- A blue, rounded boss in the middle of a white shoulder guard on a toy robot; one on each shoulder, 200,000 a year.
- The guard is a round disc, 53 mm across, made of two shells that close on the dome from front and back. Datum: the guard's axis and its outer face.
- The hole in the guard is 41.2 mm across. Behind the face it widens to a groove 44 mm across, from 1.6 to 3.2 mm deep.
- The dome should stand clearly proud of the guard and catch the light as one smooth curve, without sink marks.
- It takes knocks and a 20 N pull, and must not come loose or lose its colour.
- No glue and no visible fasteners.

Since the guard closes round it, the dome needs only a flange. That is 43.8 mm across and 1.2 mm thick, which leaves 0.1 mm of play round its edge and about 0.4 mm in depth. Under a 20 N pull the flange is hardly loaded, as it holds round the whole rim.

Above it a short cylinder, 41 mm across, passes through the hole and runs into a shallow arch that rises 5.5 mm above the guard's face. I keep the wall at 1.5 mm from rim to crown, because thick spots would sink and show on a smooth curve.

Blue ABS carries the colour through. The shape is round and open at the back, so a two-plate mould makes it. The gate is on the flange, where the guard hides its mark. With no left or right to it, one piece serves both shoulders, and it can go in at any angle.

CAD program (CadQuery, mm):

```python
"""Shoulder dome."""

import math

import cadquery as cq

DOME_D, DOME_RISE = 41, 5.5

r = DOME_D / 2


def arc_middle(top, x, z):
    """Middle of the arc that leaves (0, top) horizontally and ends at (x, z)."""
    drop = top - z
    radius = (x**2 + drop**2) / (2 * drop)
    angle = math.asin(x / radius) / 2
    return radius * math.sin(angle), top - radius * (1 - math.cos(angle))


result = (
    cq.Workplane("XZ")
    .moveTo(r - 1.5, 0.1)
    .lineTo(r - 1.4, -3.1)
    .lineTo(r + 1.4, -3.1)
    .lineTo(r + 1.4, -1.9)
    .lineTo(r, -1.9)
    .lineTo(r - 0.05, 1)
    .threePointArc(arc_middle(DOME_RISE, r - 0.05, 1), (0, DOME_RISE))
    .lineTo(0, DOME_RISE - 1.5)
    .threePointArc(arc_middle(DOME_RISE - 1.5, r - 1.5, 0.1), (r - 1.5, 0.1))
    .close()
    .revolve(360, (0, 0, 0), (0, 1, 0))
)
```
